A sheet stacker watches its sheets and packs with three optical sensors, and each needs a holder on the side of a horizontal square or rectangular frame tube, at least 70 mm high. The sensor is a threaded barrel, M18 x 1 and 60 mm long, which must stand vertical with its axis 45 mm out from the tube's face; one looks up and two look down. A single lock nut, 24 mm across flats and 4 mm high, secures it from the cable's side. The holder carries only the sensor and the tug of its cable, but it must keep its aim for years in scale dust and oil mist. Thirty are needed a year.

The sensor weighs 60 g, so stiffness and a sound thread matter more than strength. A 65 mm length of 40 x 10 flat bar in S235 is sawn off, drilled and welded to the tube by its end.

The 18 mm hole, 45 from the root, is threaded for the barrel. Ten millimetres of thickness gives ten turns of the fine thread, so the one nut only has to lock the sensor after its height is set.

The nut measures 28 across its corners and lies wholly on the 40 mm width. The hole keeps 11 mm of steel at both sides and at the free end. Between the nut and the tube 31 mm stays open for a spanner.

The model, in FreeCAD:

```python
"""Sensor lug. Its root is at the origin, and it stands out along y."""

import FreeCAD as App
import Part
from FreeCAD import Vector

LIGHT = 10
SWITCH_D = 18
SENSOR_LUG, SENSOR_REACH = (40, 65), 45

wide, long = SENSOR_LUG
lug = Part.makeBox(wide, long, LIGHT, Vector(-wide / 2, 0, -LIGHT / 2))
hole = Part.makeCylinder(SWITCH_D / 2, LIGHT + 2, Vector(0, SENSOR_REACH, -LIGHT / 2 - 1))
lug = lug.cut(hole)

result = lug
Part.show(result)
```
